This is the shell of a conveyor roller that turns a 300 mm wide, 2 mm thick belt through half a turn, between side rails whose inner faces are 305.5 mm apart. The belt's sliding bed lies 20 mm above the roller's axis, and plugs 34.94 mm across, which carry the bearings or shafts, are fixed 15 mm deep in both ends. Each strand of the belt pulls 240 N, the drive passes up to 5 N m through one plug, and the belt must stay in the middle without edge guides; 40 a year.

The bed's height fixes the outside at 40. I cut precision steel tube with a 3 mm wall to 302 long, which covers the belt and leaves 1.75 to each rail, and turn only its ends.

To centre the belt, the outside falls from 40 to 39.4 over the last 75 mm at each end; the middle 152 stays cylindrical. That crown works only if the tube does not bend it away. Under 480 N spread over its length the tube sags 0.014 mm, against 0.3 of crown a side.

Each end is bored to 35 for 15 mm, with a small chamfer. The 0.06 of clearance suits retaining compound. At 5 N m the bond carries 5,000 / (17.5 x 1,650 mm²) = 0.17 MPa, so no pin or weld is needed. Behind the chamfer the wall is still about 2.2.

CAD program (FreeCAD, mm):

```python
"""Roller tube."""

import FreeCAD as App
import Part
from FreeCAD import Vector

ROLLER_D = 40
ROLLER_BORE = 35
ROLLER_L = 302
PLUG_L = 15
ROLLER_WALL = 3
CROWN, CROWN_L = 0.3, 75  # a side; each roller falls off toward both ends, which keeps the belt in the middle


def turned(profile):
    """A profile of (diameter, z), about z."""
    points = [Vector(d / 2, 0, z) for d, z in profile]
    face = Part.Face(Part.makePolygon(points + points[:1]))
    return face.revolve(Vector(0, 0, 0), Vector(0, 0, 1), 360)


half = ROLLER_L / 2
end = [(ROLLER_D, half - CROWN_L), (ROLLER_D - 2 * CROWN, half),
       (ROLLER_BORE + 1, half), (ROLLER_BORE, half - 0.5), (ROLLER_BORE, half - PLUG_L), (ROLLER_D - 2 * ROLLER_WALL, half - PLUG_L)]
tube = turned(end + [(d, -z) for d, z in end[::-1]])

result = tube
Part.show(result)
```
